The port half of a spray helicopter's nose hood keeps spray off the battery and leads, and comes off by hand at every pack change. Coordinates are in mm forward of the mast and above the ground. It joins a mirrored half on the centreline. Two posts end 74 out from there, at (186, 440) and (−50, 449), each with a 5 mm long spigot that enters a rubber grommet made for a 10 mm hole and takes an M3 thumb screw in its end. Inside lies a battery 104 wide, from 270 to 460 forward and up to 451 high. The motor, 112 forward and up to 537 high, needs open air, and the control linkage round the mast must stay free. The rotor passes at 628, so stay below 600. It lives in sun and daily rinsing. The yearly number is 150.

At this volume a moulded shell would never repay its tool. I form each half from ASA sheet, which lasts in sunlight, and rout the openings afterwards. The wall is 1.4 mm, thin enough for the cheek to spring 5 mm outward over the spigots, so the hood comes off without tools beyond its thumb screws.

Splitting the hood at the centreline lets each half draw sideways off its form. The curves of roof and keel meet at the seam in a low ridge, so they still have draft where they are cut, about 3 degrees or more. A 0.2 mm gap is left for joining the halves over a tape.

The nose is a full shell round the battery. Behind it the roof and floor are cut away and only a cheek runs back past the mast, to carry the rear grommet. Motor and linkage stand between the cheeks, open above. Six 15 mm holes in the side add ventilation.

CAD program (CadQuery, mm):

```python
"""Canopy left."""

import math
import cadquery as cq

DECK_T = 10
UPPER_DECK_Z = 444
CANOPY = [(-135, 78, 322, 394, 596), (40, 78, 318, 394, 594), (190, 78, 314, 392, 587), (275, 77, 312, 390, 562), (350, 75, 312, 388, 532),
          (430, 70, 315, 385, 501), (500, 61, 322, 382, 471), (560, 48, 334, 379, 438)]
CANOPY_NOSE, CANOPY_WALL, CANOPY_SKIRT, CANOPY_SEAM = 622, 1.4, 5, 0.2
CANOPY_CUT = [(215, 620, 0), (192, 572, 40), (150, 528, 90), (50, 508, 200), (-118, 499, 18), (-120, 414, 12), (178, 405, 60), (256, 378, 45), (275, 290, 0), (-160, 290, 0), (-160, 620, 0)]
VENT_D, VENTS = 15, [(243, 437), (128, 442), (71, 445), (14, 447), (112, 487), (52, 489)]
CROWN_HOLE, CROWN_HOLE_D = (215, 552), 10
POSTS = [(186, 440), (-50, UPPER_DECK_Z + DECK_T / 2)]
GROMMET = (6, 10, 15)


def figure(corners):
    """A polygon sketch; a third number rounds that corner."""
    points = [c[:2] for c in corners]
    shape = cq.Sketch().polygon(points + points[:1])
    for x, y, radius in corners:
        if radius:
            shape = shape.reset().vertices(cq.selectors.NearestToPointSelector((x, y, 0))).fillet(radius)
    return shape.reset()


def canopy_rows(wall):
    """Rows at steps that shorten toward the nose, on curves that never overshoot, closed by the nose; wall moves them inward."""
    y, half, bottom, chine, top = CANOPY[-1]
    rows = CANOPY + [(y + (CANOPY_NOSE - y) * math.sqrt(1 - f * f) ** 1.3, (half + CANOPY_SKIRT) * f - CANOPY_SKIRT, chine - 2 + (bottom - chine + 2) * f, chine - 2 + 2 * f, chine - 2 + (top - chine + 2) * f)
                     for f in (0.8, 0.6, 0.4, 0.2, 0.06)]
    spans = [math.hypot(b[0] - a[0], b[4] - a[4]) for a, b in zip(rows, rows[1:])]
    rates = [[(v - u) / h for u, v in zip(a, b)] for a, b, h in zip(rows, rows[1:], spans)]
    slopes = [rates[0], *([2 * p * q / (p + q) if p * q > 0 else 0 for p, q in zip(a, b)] for a, b in zip(rates, rates[1:])), rates[-1]]
    out, count = [], 36
    for i in range(count):
        s, k = sum(spans) * (1 - (1 - i / (count - 1)) ** 1.6), 0
        while k < len(spans) - 1 and s > spans[k]:
            s, k = s - spans[k], k + 1
        t, h = s / spans[k], spans[k]
        out.append([(1 + 2 * t) * (1 - t) ** 2 * a + t * (1 - t) ** 2 * h * p + t * t * (3 - 2 * t) * b + t * t * (t - 1) * h * q for a, b, p, q in zip(rows[k], rows[k + 1], slopes[k], slopes[k + 1])])
    if not wall:
        return out
    moved = []
    for k, (y, half, bottom, chine, top) in enumerate(out):
        a, b = out[max(k - 1, 0)], out[min(k + 1, count - 1)]
        rise = [abs(v - u) / (b[0] - a[0]) for u, v in zip(a, b)]
        back = wall * rise[1] / math.hypot(1, rise[1])  # the nose moves aft
        inward = lambda i: wall * math.hypot(1, rise[i]) - back * rise[i]
        moved.append((y - back - (k == 0), half - inward(1), bottom + inward(2), chine, top - inward(4)))
    return moved


def canopy_section(y, half, bottom, chine, top):
    """Starboard half: a full crown over the chine, a chin that leans in under it."""
    edges = []
    for end, power, lean in ((top, 2.7, 0), (bottom, 2.7, 0.22)):
        points = []
        for k in range(9):
            c, s = math.cos(k * math.pi / 16), math.sin(k * math.pi / 16)
            r = (abs(c) ** power + s**power) ** (-1 / power)
            points.append(cq.Vector((half + CANOPY_SKIRT) * r * c * (1 - lean * r * s) - CANOPY_SKIRT, y, chine + (end - chine) * r * s * (1 - 0.04 * r * c)))
        edges.append(cq.Edge.makeSpline(points, parameters=list(range(9))))
    return cq.Wire.assembleEdges([*edges, cq.Edge.makeLine(edges[0].endPoint(), edges[1].endPoint())])


def canopy_body(wall=0):
    return cq.Workplane(obj=cq.Solid.makeLoft([canopy_section(*row) for row in canopy_rows(wall)]))


def canopy_openings():
    return (
        cq.Workplane("YZ", origin=(-10, 0, 0))
        .placeSketch(figure(CANOPY_CUT))
        .extrude(120)
        .pushPoints(VENTS)
        .circle(VENT_D / 2)
        .extrude(120)
        .pushPoints(POSTS)
        .circle(GROMMET[1] / 2)
        .extrude(120)
        .pushPoints([CROWN_HOLE])
        .circle(CROWN_HOLE_D / 2)
        .extrude(120)
    )


def make_canopy_right():
    starboard = cq.Workplane().box(200, 900, 400, centered=False).translate((CANOPY_SEAM / 2, -200, 250))
    return (
        canopy_body()
        .intersect(starboard)
        .cut(canopy_body(CANOPY_WALL))
        .cut(canopy_openings())
    )


result = make_canopy_right().mirror("YZ")
```
